- Keeps dirt out of a motor's open cable connector, and saves its thread from knocks, from the factory to the machine.
- Connector: M23 x 1 outside thread, 17 mm long. Datum is its open end.
- Behind the thread the connector narrows for 2 mm, then widens to 25.5 mm.
- Another covered connector, 28 mm across, stands parallel with its axis 31 mm away.
- Pushed on and pulled off by hand, without tools and without turning; must not shake off.
- Builders like to tie such covers to the cable with a cord.
- Workshop and transport temperatures.
- 3,000 a year.

A screwed cap would take time at both ends, so this one grips by stretching. LDPE is soft enough to do that and does not scratch the thread.

The bore is 23 mm and 17 mm deep, the length of the thread. A bead in it is 22.4 mm across, 0.6 mm tight on a full 23 mm, which stretches the skirt by about 3%. Its ramp is 2.5 mm long towards the mouth, so the cap starts easily. A short ramp on the inner side lets the moulding strip off its core.

The bead is this tight to be sure that the cap stays on. An M23 x 1 thread to 6g may be only 22.79 mm across, and the moulding varies by about 0.15 mm either way. A bead of 22.75 mm could thus come out at 22.9 mm, 0.11 mm loose. At 22.4 mm it is at least 0.24 mm tight, of which 60 °C takes about 0.15 mm, and stretches by about 3% at most.

The skirt is thin, about 1.3 mm at most apart from the bead. A fluted rim of 27.4 mm gives the fingers a hold and clears the next connector. A tab on it has a 1.6 mm eye for a cord. The top is 3 mm thick, with a ring sunk 0.8 mm to limit sink marks.

Injection moulding suits the shape: the two-plate mould parts under the rim. The skirt then lies between core and cavity, with no room to stretch, so the core first carries the cap out of the cavity, and a sleeve then strips it off.

The part in FreeCAD (millimetres):

```python
"""Dust cap. Its mouth lies on z = 0, and the connector's open end meets the bore's floor at z = 17; a bead in its thin skirt grips the M23 thread."""

import math

import FreeCAD as App
import Part
from FreeCAD import Vector

LEAD_IN, EDGE = 0.5, 0.3
DRAFT = 1
NOSE_D = 23
CAP_D, CAP_L, CAP_RIM_D, CAP_RIM_T = 25.6, 20, 27.4, 4.3
CAP_FLUTES, CAP_TAB_R, CAP_TAB_W, CAP_EYE, CAP_EYE_R, CAP_RINGS = 36, 15, 8.5, 1.6, 13.4, (11.5, 20)
CAP_TOP, CAP_BEAD_AT, BEAD_W, BEAD_RAMP, CAP_TIGHT = 3, 11.5, 2, 2.5, 0.6  # tight on a full 23; a 6g thread may be 0.21 less


def polar(radius, angle):
    """A point at that radius and angle."""
    return Vector(radius * math.cos(math.radians(angle)), radius * math.sin(math.radians(angle)), 0)


def revolved(outline):
    """Solid of revolution about z from an outline of (diameter, z) points."""
    points = [Vector(d / 2, 0, z) for d, z in outline + outline[:1]]
    return Part.Face(Part.makePolygon(points)).revolve(Vector(0, 0, 0), Vector(0, 0, 1), 360)


def bead_in(bore, grip, z):
    """Outline of a gripping bead in a bore: a long ramp from the mouth, a land and a short ramp."""
    return [(bore, z - BEAD_W / 4 - BEAD_RAMP), (grip, z - BEAD_W / 4), (grip, z + BEAD_W / 4), (bore, z + BEAD_W / 2)]


def rim_outline(inset, z):
    """Outline of the fluted rim and its tab at height z, moved inwards by inset."""
    rim, flute, flute_at = CAP_RIM_D / 2 - inset, 0.65 + inset, CAP_RIM_D / 2 + 0.25
    half = math.degrees(math.acos((rim**2 + flute_at**2 - flute**2) / (2 * rim * flute_at)))

    # the tab's slanted side, from its tip to the rim
    corner = Vector(CAP_TAB_R, CAP_TAB_W / 2, 0)
    along = polar(CAP_RIM_D / 2 - 0.2, 26) - corner
    along.normalize()
    start = corner + Vector(-along.y, along.x, 0) * inset
    tip = start + along * ((CAP_TAB_R - inset - start.x) / along.x)
    b = start.dot(along)
    root = start + along * (-b - math.sqrt(b**2 - start.dot(start) + rim**2))
    root_angle = math.degrees(math.atan2(root.y, root.x))

    edges = []
    land = root_angle
    for i in range(CAP_FLUTES - 5):
        angle = (i + 3) * 360 / CAP_FLUTES
        first, last = angle - half, angle + half
        edges.append(Part.Arc(polar(rim, land), polar(rim, (land + first) / 2), polar(rim, first)).toShape())
        edges.append(Part.Arc(polar(rim, first), polar(flute_at - flute, angle), polar(rim, last)).toShape())
        land = last
    end = 360 - root_angle
    edges.append(Part.Arc(polar(rim, land), polar(rim, (land + end) / 2), polar(rim, end)).toShape())
    tab = [polar(rim, end), Vector(tip.x, -tip.y, 0), tip, polar(rim, root_angle)]
    edges += [Part.LineSegment(p, q).toShape() for p, q in zip(tab, tab[1:])]
    return Part.Wire(edges).translated(Vector(0, 0, z))


skirt, depth = CAP_L - CAP_RIM_T, CAP_L - CAP_TOP
bead = bead_in(NOSE_D + 0.12, NOSE_D - CAP_TIGHT, CAP_BEAD_AT)

inset = CAP_RIM_T * math.tan(math.radians(DRAFT))
cap = Part.makeLoft([rim_outline(0, skirt), rim_outline(inset, CAP_L)], True, True)
# eye for a lanyard
cap = cap.cut(Part.makeCone(CAP_EYE / 2, CAP_EYE / 2 + inset, CAP_RIM_T, Vector(CAP_EYE_R + 0.1, 0, skirt)))
cap = cap.fuse(revolved([(0, 0), (CAP_D - 0.8, 0), (CAP_D - 0.45, EDGE), (CAP_D, skirt), (0, skirt)])).removeSplitter()
cap = cap.cut(revolved([(0, 0), (NOSE_D + 0.45, 0), *bead, (NOSE_D, depth), (0, depth)]))
floor_edges = [e for e in cap.Edges if isinstance(e.Curve, Part.Circle) and abs(e.CenterOfMass.z - depth) < 0.01]
cap = cap.makeFillet(LEAD_IN, floor_edges)

# a sunk ring keeps the top's wall thin
ring_z = CAP_L - 0.8
ring = Part.makeCylinder(CAP_RINGS[1] / 2, 0.8, Vector(0, 0, ring_z))
ring = ring.cut(Part.makeCylinder(CAP_RINGS[0] / 2, 0.8, Vector(0, 0, ring_z)))
cap = cap.cut(ring)
ring_edges = [e for e in cap.Edges if isinstance(e.Curve, Part.Circle) and abs(e.CenterOfMass.z - ring_z) < 0.01]
cap = cap.makeFillet(EDGE, ring_edges)

result = cap
Part.show(result)
```
